A roll of stretch film turns on two plastic hubs, one in each end of its card core. This part joins the hubs, so that they turn and are pressed down as one.

- Lower hub: its shoulder is the datum. A spigot, 45.6 mm across and 20 long, rises from it.
- Upper hub: the same spigot points down, from a shoulder 430 above the datum.
- A fixed steel spindle, 25 mm thick, runs up the middle.
- The core, 76 mm inside, is slid over by hand with up to 17 kg of film, and must not catch.
- A spring on the upper hub presses down with about 80 N. That force has to reach a brake under the lower hub.
- Quantity: 300 a year.

Drawn aluminium tube of 50 x 2 mm fits as it comes: its 46 mm bore slips over the 45.6 mm spigots. It is sawn to 430 mm, so its ends stand on both shoulders and carry the spring's force straight down. Over 302 mm² of wall, 80 N is nothing; 2 mm is there to take the screws and the handling.

Outside, 13 mm remain to the core all round, so a roll slides past without touching. Inside, the spindle has over 10 mm.

One 3.9 mm hole at each end, 10 mm in, takes a small tapping screw into the spigot. Both holes are on the same side, so they are drilled in one set-up. The screws keep the hubs turning together and come out if a hub wears.

The model, in FreeCAD:

```python
"""Hub tube."""

import FreeCAD as App
import Part
from FreeCAD import Vector

BASE_Z = 25
FLOOR_T = 6
FLOOR_Z = BASE_Z + FLOOR_T
HUB_TUBE_D = 50
HUB_SCREW = 10
FILM_W = 500
ROLL_Z = 38


def tube(outer, inner, length):
    return Part.makeCylinder(outer / 2, length).cut(Part.makeCylinder(inner / 2, length))


HUB_TUBE_L = ROLL_Z + FILM_W - FLOOR_Z - 77
HUB_SCREWS = [(0, z) for z in (HUB_SCREW, HUB_TUBE_L - HUB_SCREW)]

sleeve = tube(HUB_TUBE_D, HUB_TUBE_D - 4, HUB_TUBE_L)
for y, z in HUB_SCREWS:
    sleeve = sleeve.cut(Part.makeCylinder(3.9 / 2, HUB_TUBE_D, Vector(0, y, z), Vector(1, 0, 0)))

result = sleeve
Part.show(result)
```
